A small outer-rotor motor needs a fixed base that holds its bearings and stator, takes 20 mN m, and leads 2 W of winding heat into an aluminium case; 5,000 a year. In mm, from the motor's axis and the top face of the circuit board below, it centres in a 14.66 case bore and is held at (7.15, ±6.2) by M1.6 screws, where the case leaves 1.0 above the board. Two 2×4×1.2 ball bearings fill z 1.6 to 2.8 and 6.6 to 7.8, with a loose ring between them and a 2.8 collar on the shaft below; the stator, bore 5, starts at z 2.65, and a sensor board with bare joints, bore 5.6, lies at z 1.0. Three 0.8 live pins at radius 4.2 (−40, 0 and 40 degrees) and a 1.9×7.6 connector at x −4.1 pass through to the board below.

Heat has to leave through this piece, so it is aluminium 6061-T6, milled from plate. Anodising insulates it from the sensor board's joints.

A 14.6 mm disc centres it in the case, and two ears 1 mm thick take the screws. The disc's underside is relieved by 0.2 mm, so only the ears touch the circuit board.

A central tube carries bearings inside and stator outside. Between a 3.99 mm bore and a 4.96 mm outside its wall is just under 0.5 mm. Both bearings enter the same bore from the top, which keeps them in line. The lower one rests on a lip with a 3.4 mm hole, which touches only its outer ring and clears the collar by 0.3 mm a side.

A 5.5 mm shoulder sets the stator's height and passes through the sensor board. The live pins get 2.3 mm holes, 0.75 mm clear all round, and the connector gets a slot.

CAD program (build123d, mm):

```python
"""Motor base. The ears' underside is z = 0. The disc pilots in the middle case; both bearings sit in one bore, the lower on its lip."""

import math
from build123d import *

EDGE = 0.2
LEAD_IN = 0.3
MOTOR_PINION, FIRST_WHEEL = (0.3, 9, 0.45, 0.01), (0.3, 55, -0.45, 0.03)  # gears, whose centre distances place the motor: (module, teeth, profile shift, thinning of the teeth)
FIRST_PINION, SECOND_WHEEL = (0.3, 14, 0.5, 0.02), (0.3, 46, -0.5, 0.02)
SECOND_PINION, THIRD_WHEEL = (0.4, 10, 0.4, 0.01), (0.4, 35, -0.4, 0.01)
THIRD_PINION, OUTPUT_WHEEL = (0.5, 11, 0.4, 0.01), (0.5, 34, -0.4, 0.01)
MESHES = [(MOTOR_PINION, FIRST_WHEEL), (FIRST_PINION, SECOND_WHEEL), (SECOND_PINION, THIRD_WHEEL), (THIRD_PINION, OUTPUT_WHEEL)]
CENTRES = [pinion[0] * (pinion[1] + wheel[1]) / 2 for pinion, wheel in MESHES]
OUTPUT_X = 10
MAIN_X = OUTPUT_X - CENTRES[3]
MOTOR_X = MAIN_X - CENTRES[0]
SEAT_PRESS = 0.01
GLUE = 0.04
COVER_CORNER_R = 2.1
SMALL_CLEAR = 1.8
BOARD_SCREW_X = -3.7
BOARD_SCREW_Y = 6.2
BOARD_Z = 2.3
BOARD_T = 0.8
BOARD_TOP = BOARD_Z + BOARD_T
MOTOR_D = 14.6
EAR_T, EAR_W, BASE_RELIEF = 1, 3.4, 0.2
TUBE_D, TUBE_SHOULDER_D, TUBE_BORE, TUBE_TOP = 5, 5.5, 3.4, 10.9
MOTOR_BEARING, MOTOR_BEARING_Z = (2, 4, 1.2), 4.7
STATOR_Z = 5.75
SLOTS = 9
PHASE_PIN_R = 4.2
PHASE_CLEAR = 2.3
HEADER_NETS = ["HALL_C", "HEAT", "GND", "+3V3", "HALL_A", "HALL_B"]
HEADER_X = -4.1
HEADER_PINS = len(HEADER_NETS)
HEADER_PITCH = 1.27
HEADER_W = 1.9
BOARD_SCREW_PLACES = [(BOARD_SCREW_X, j * BOARD_SCREW_Y) for j in (-1, 1)]
EAR_PLACES = [(x - MOTOR_X, y) for x, y in BOARD_SCREW_PLACES]
CUT = Mode.SUBTRACT
UP = (Align.CENTER, Align.CENTER, Align.MIN)


def polar(r, degrees):
    return (r * math.cos(math.radians(degrees)), r * math.sin(math.radians(degrees)))


PHASE_PLACES = [polar(PHASE_PIN_R, k * 360 / SLOTS) for k in (-1, 0, 1)]


def rod(d, z0, z1, at=((0, 0),), mode=Mode.ADD):
    """A round boss or, with CUT, a flat-bottomed bore, at each place."""
    with Locations(*[(x, y, z0) for x, y in at]):
        Cylinder(d / 2, z1 - z0, align=UP, mode=mode)


def cone(d0, d1, z0, z1, at=((0, 0),), mode=Mode.ADD):
    with Locations(*[(x, y, z0) for x, y in at]):
        Cone(d0 / 2, d1 / 2, z1 - z0, align=UP, mode=mode)


def lead_in(d, z, way, size=LEAD_IN, at=((0, 0),)):
    """Chamfers the mouth of a bore that opens upward (way 1) or downward (way -1) at z."""
    if way > 0:
        cone(d, d + 2 * size, z - size, z, at, CUT)
    else:
        cone(d + 2 * size, d, z, z + size, at, CUT)


def slab(sketch, z0, z1, mode=Mode.ADD):
    extrude(sketch.moved(Location((0, 0, z0))), amount=z1 - z0, dir=(0, 0, 1), mode=mode)


def rim(builder, z, inner=False):
    """The outer (or the longest inner) edges of the largest level face at z."""
    face = builder.faces().filter_by(Plane.XY).filter_by_position(Axis.Z, z - 1e-3, z + 1e-3).sort_by(SortBy.AREA)[-1]
    return (face.inner_wires().sort_by(SortBy.LENGTH)[-1] if inner else face.outer_wire()).edges()


def base_outline(gap=0):
    """The motor's base with its two ears, about the motor's axis."""
    with BuildSketch(mode=Mode.PRIVATE) as sketch:
        Circle(MOTOR_D / 2 + gap)
        for x, y in EAR_PLACES:
            SlotCenterPoint((x / 2, y / 2), (x, y), EAR_W + 2 * gap)
        fillet([v for v in sketch.vertices() if v.X > 0 and abs(v.Y) > 1 and abs(math.hypot(v.X, v.Y) - MOTOR_D / 2 - gap) < 1e-3], COVER_CORNER_R / 2 - gap)
    return sketch.sketch


def header_slot():
    with BuildSketch(mode=Mode.PRIVATE) as sketch:
        with Locations((HEADER_X, 0)):
            RectangleRounded(HEADER_W + 0.3, HEADER_PINS * HEADER_PITCH + 0.7, 0.8)
    return sketch.sketch


outside, tube_top = MOTOR_BEARING[1], TUBE_TOP - BOARD_TOP
with BuildPart() as base:
    slab(base_outline(), 0, EAR_T)
    chamfer(rim(base, EAR_T), EDGE / 2)
    rod(MOTOR_D + LEAD_IN, 0, BASE_RELIEF, mode=CUT)  # only the ears touch the control board
    rod(TUBE_SHOULDER_D, EAR_T, STATOR_Z - BOARD_TOP)
    rod(TUBE_D - GLUE, EAR_T, tube_top)
    chamfer(rim(base, tube_top), EDGE / 2)
    rod(TUBE_BORE, 0, tube_top, mode=CUT)
    rod(outside - SEAT_PRESS, MOTOR_BEARING_Z - BOARD_TOP, tube_top, mode=CUT)
    lead_in(outside, tube_top, 1, EDGE / 2)
    slab(header_slot(), 0, EAR_T, CUT)
    rod(PHASE_CLEAR, 0, EAR_T, PHASE_PLACES, CUT)
    rod(SMALL_CLEAR, 0, EAR_T, EAR_PLACES, CUT)

result = base.part
```
